- Housing that collects the air of a small suction fan in a floor robot and holds the fan's motor.
- Datum: motor's front face on its shaft axis, which is level; z toward the inlet, mm.
- Motor: can 20.1 across, 15.1 over flats, 25 long, with a front boss 6.1 across. A stop outside this piece blocks it from behind.
- Impeller 36 across, from z = 2.4 to 15.7, 16,000 rpm, clockwise seen from the inlet.
- A flat inlet plate closes the housing at z = 16.5 and is screwed to it.
- Room: roof 25.5 above the axis. Below, a trough 46 wide has its floor 22.3 under the axis; beside it the floor is 18.9 under.
- Air, 2.1 L/s, leaves sideways near the top.
- Motor torque up to 1.4 mN m.
- 200,000 a year.

Height is short, so the scroll spends it where the air needs it. It starts at a tongue 19.2 mm from the axis, 1.2 mm off the impeller, and grows by 1.5 mm in each quarter turn. Three quarter circles on shifted centres draw that spiral. With 1.5 mm walls it reaches 22.2 mm below the axis and 25.2 mm above, just inside the room.

The throat is 14 mm high and 15 mm deep, so the air leaves at 2.1 L/s / 210 mm² = 10 m/s.

On the back a sleeve 14 mm long fits closely round the motor's can. Its flats take the torque, so the motor needs no screws, and a hole for the front boss centres it.

The piece is moulded in ABS and parted at its back wall: the scroll opens one way and the sleeve the other, with no side action. Three bosses outside the spiral take the inlet plate's screws.

The part in OpenSCAD (millimetres):

```openscad
// Fan scroll. z = 0 is the motor's face; the outlet blows toward +x.

$fn = 96;
eps = 0.01;

THIN = 1.5;  // inner housings
RIB_DRAFT = 0.6;
LEAD_IN = 0.3;
SCREW_L = 8;
PILOT = 2;
BOSS = 5.6;
// the volute grows by a step in each quarter turn
TONGUE_R = 19.2;
SCROLL_STEP = 1.5;
SCROLL_H = 16.5;
THROAT = 14;
SCROLL_TOP = TONGUE_R + 3 * SCROLL_STEP;
SCROLL_REACH = 25.4;
SCROLL_SCREW_OUT = 3.7;
SCROLL_SCREW_TURNS = [45, 135, 225];  // degrees from the tongue
SLEEVE_L = 14;
MOTOR_130 = [20.1, 15.1, 25, 5, 3, 9, 6.1, 1.6];
ARC_STEPS = 48;  // facets in a quarter turn of the volute

function polar(r, angle, about = [0, 0]) = about + r * [cos(angle), sin(angle)];

function lean(height, draft = RIB_DRAFT) = height * tan(draft);

SCROLL_SCREWS = [for (a = SCROLL_SCREW_TURNS)
    polar(TONGUE_R + SCROLL_STEP * a / 90 + SCROLL_SCREW_OUT, -a)];

module at(places) {
    for (p = places) translate(p) children();
}

// Stands a body on z0, pointing toward z1.
module toward(z0, z1) {
    translate([0, 0, z0]) mirror([0, 0, z1 > z0 ? 0 : 1]) children();
}

// Extrudes a convex outline from z0 to z1; it narrows on the way by the draft.
// over lengthens it behind z0.
module drafted(z0, z1, over = 0, draft = RIB_DRAFT) {
    h = abs(z1 - z0);
    toward(z0, z1) hull() {
        translate([0, 0, -over]) linear_extrude(over + eps) children();
        translate([0, 0, h - eps]) linear_extrude(eps)
            offset(delta = -lean(h, draft)) children();
    }
}

// Pin hole from z0 to z1, chamfered at z0.
module bore(d, z0, z1, lead_in = LEAD_IN, draft = 0) {
    h = abs(z1 - z0);
    toward(z0, z1) rotate_extrude() polygon([
        [0, -eps], [d / 2 + lead_in, -eps], [d / 2 + lead_in, 0],
        [d / 2, lead_in], [d / 2 - lean(h, draft), h], [0, h]
    ]);
}

// Cored hole for a tapping screw.
module pilot(z0, z1) {
    bore(PILOT + 0.06, z0, z1, draft = 0.5);
}

// A volute of three quarter circles, from the tongue on +x clockwise to the top,
// where the outlet leaves toward +x. The inset rounds the corner under the outlet.
function scroll_outline(grow, reach, inset = 0) =
    let (
        half = SCROLL_STEP / 2,
        side = TONGUE_R + grow,
        top = SCROLL_TOP + grow,
        under = SCROLL_TOP - THROAT - grow,
        centres = [[-half, -half], [-half, half], [half, half]]
    )
    concat(
        [[side - inset, -half]],
        [for (a = [180:-15:90]) polar(max(inset, eps), a, [side, under])],
        [[reach - inset, under + inset], [reach - inset, top - inset]],
        [for (k = [2:-1:0], i = [(k == 2 ? 0 : 0):ARC_STEPS - 1])
            polar(side + half + k * SCROLL_STEP - inset,
                  90 * (3 - k) + 90 * i / ARC_STEPS, centres[k])]
    );

// The volute from z0 to z1, narrowing by the draft.
module drafted_scroll(grow, reach, z0, z1, over = 0) {
    h = abs(z1 - z0);
    base = scroll_outline(grow, reach);
    tip = scroll_outline(grow, reach, lean(h));
    n = len(base);
    toward(z0, z1) polyhedron(
        points = concat([for (p = base) [p[0], p[1], -over]],
                        [for (p = tip) [p[0], p[1], h]]),
        faces = concat(
            [[for (i = [0:n - 1]) i]],
            [[for (i = [n - 1:-1:0]) n + i]],
            [for (i = [0:n - 1]) [i, n + i, n + (i + 1) % n]],
            [for (i = [0:n - 1]) [i, n + (i + 1) % n, (i + 1) % n]]
        ),
        convexity = 4
    );
}

module can_outline(motor, grow = 0) {
    intersection() {
        circle(motor[0] / 2 + grow);
        square([2 * motor[0], motor[1] + 2 * grow], center = true);
    }
}

module scroll() {
    difference() {
        union() {
            difference() {
                union() {
                    drafted_scroll(THIN, SCROLL_REACH, 0, SCROLL_H);
                    at(SCROLL_SCREWS) drafted(0, SCROLL_H) circle(d = BOSS + 0.2);
                }
                drafted_scroll(0, SCROLL_REACH + 3, SCROLL_H, THIN, over = eps);
            }
            drafted(0, -SLEEVE_L, over = eps) can_outline(MOTOR_130, THIN + 0.2);
        }
        drafted(-SLEEVE_L, 0, over = eps)
            can_outline(MOTOR_130, 0.05 + lean(SLEEVE_L));
        bore(MOTOR_130[6] + 0.1, 0, THIN + eps);
        at(SCROLL_SCREWS) {
            pilot(SCROLL_H, SCROLL_H - SCREW_L);
            drafted(0, SCROLL_H - SCREW_L - THIN, over = eps) circle(d = 2.6);
        }
    }
}

scroll();
```
